Each of the two wheels of a centrifuge basket needs a centre that joins shaft and spokes; with 120 baskets a year, that makes 240. On the axis it takes a 33.8 mm spigot, with a 40 mm tube standing on one face. On the lower wheel, a hub of 50 mm and a skirt of 90 mm diameter are joined to the other face. Twelve spokes, 25 x 6 mm, start from its edge. On the lower wheel, twelve springs also hook on, in line with the gaps between the spokes, each pulling outwards with up to 40 N. Frames are lifted past the upper wheel at radii from 215 mm outwards. Braking puts up to 55 N m through it, gear friction included. Honey must not collect on it, and the basket is lifted out by hand.

One plate serves both wheels, so there is a single part to cut and stock; the upper one simply leaves its spring holes empty. It is laser cut from 6 mm stainless 304, as thick as the spokes, which are welded to its edge.

At 188 mm radius it stays 27 mm inside the frames' path. The centre hole is 34.2 mm, loose enough for the spigot to drop in before welding.

Six 90 mm holes on a 115 mm radius take about 1.8 kg out of each plate and let honey and wash water through. They leave 25 mm between neighbours, plenty for 55 N m, and start at 70 mm radius, well outside the skirt's weld.

Twelve 7 mm holes near the rim take the spring hooks. Each keeps 6 mm of metal towards the edge, as much as the plate is thick, and 15 mm or more towards the large holes.

The model, in FreeCAD:

```python
"""Hub plate."""

import FreeCAD as App
import Part
from FreeCAD import Vector
import math

COUNT = 12
WHEEL_T = 6
HUB_R = 188
LIGHT_D = 90
LIGHT_R = 115
SPIGOT_HOLE = 34.2
HOOK_HOLE = 7


def polar_holes(radius, count, diameter):
    holes = []
    for i in range(count):
        angle = 2 * math.pi * i / count
        pos = Vector(radius * math.cos(angle), radius * math.sin(angle), -1)
        holes.append(Part.makeCylinder(diameter / 2, WHEEL_T + 2, pos))
    return holes


holes = [Part.makeCylinder(SPIGOT_HOLE / 2, WHEEL_T + 2, Vector(0, 0, -1))]
holes += polar_holes(LIGHT_R, COUNT // 2, LIGHT_D)
holes += polar_holes(HUB_R - WHEEL_T - HOOK_HOLE / 2, COUNT, HOOK_HOLE)  # for the springs' hooks

plate = Part.makeCylinder(HUB_R, WHEEL_T).cut(holes)

result = plate
Part.show(result)
```
